- Stiffens the 1.5 mm stainless floor of a robot's hull beside its battery; one rib stands at each end of the battery.
- Datum: the floor's upper face, z = 0, at the hull's middle; y points along the robot.
- The hull's side walls, also stainless, have their inner faces at x = ±228.5.
- The battery weighs 11 kg. Its tray ends at y = 86.5, and the rib must stop the battery sliding that way.
- An M5 hold-down rod comes down at x = 0, y = 99, and ends at z = 30.
- Near the floor, chains turn from y = 128 outward.
- Tyre lugs shake the hull at up to 23 Hz. The battery mustn't resonate with them.
- Water on the floor must get past the rib to drains in the hull's corners.
- 60 a year; wet and muddy.

Stiffness decides this piece, and it has to be welded to stainless sheet. So I use the same 1.5 mm 304, laser-cut and folded to a channel 40 mm high with 22 mm flanges. It runs 457 mm from wall to wall.

The channel's second moment is about 30,800 mm⁴, so its middle gives way by 1 mm under 3.0 kN. With half the battery, 5.5 kg, that makes about 117 Hz, and somewhat less with the floor's own mass. The lugs' 23 Hz is far below.

The flat back stands at y = 86.5 and stops the battery. The flanges point away from it and end at y = 108.5, clear of the chains. The top flange has a 6.4 mm hole for an M5 clinch nut, 12.5 mm from the back, where the rod comes down. The nut has to be of the hardened grade for stainless sheet, as an ordinary one won't clinch into 304.

At both ends the lower corner is cut away, 15 mm wide and 10 mm high, so water runs along the walls to the drains.

The part in OpenSCAD (millimetres):

```openscad
// Floor rib. A channel from one hull side to the other, which carries floor and battery; its back is y = 0. The two put the battery's bounce near 100 Hz, the lugs beat at 23.

$fn = 96;
eps = 0.01;

SIDES = [1, -1];
CLINCH_5 = [6.4, 8.7, 2];  // clinch nut: hole, body, height
SHEET = 1.5;  // folded sheet and its inside radius
BEND = 1.5;
DECK_W = 460;
WALL_X = DECK_W / 2;
LIMBER = [15, 10];
TRAY = [206, 173];
RIB = [40, 22];
ROD_Y = 99;

high = RIB[0];
flange = RIB[1];

module rounded(size, r) {
    offset(r = r) offset(delta = -r) square(size);
}

// Section of the folded channel, open towards +x.
module folded() {
    intersection() {
        square([flange, high]);
        difference() {
            rounded([2 * flange, high], BEND + SHEET);
            translate([SHEET, SHEET])
                rounded([2 * flange, high - 2 * SHEET], BEND);
        }
    }
}

difference() {
    rotate([90, 0, 90])
        linear_extrude(height = 2 * (WALL_X - SHEET), center = true)
            folded();

    translate([0, ROD_Y - TRAY[1] / 2, high - SHEET - eps])
        cylinder(d = CLINCH_5[0], h = SHEET + 2 * eps);

    // limber holes: water runs on to the drains
    for (sx = SIDES)
        translate([sx * (WALL_X - SHEET) - LIMBER[0], -eps, -eps])
            cube([2 * LIMBER[0], flange + 2 * eps, LIMBER[1] + eps]);
}
```
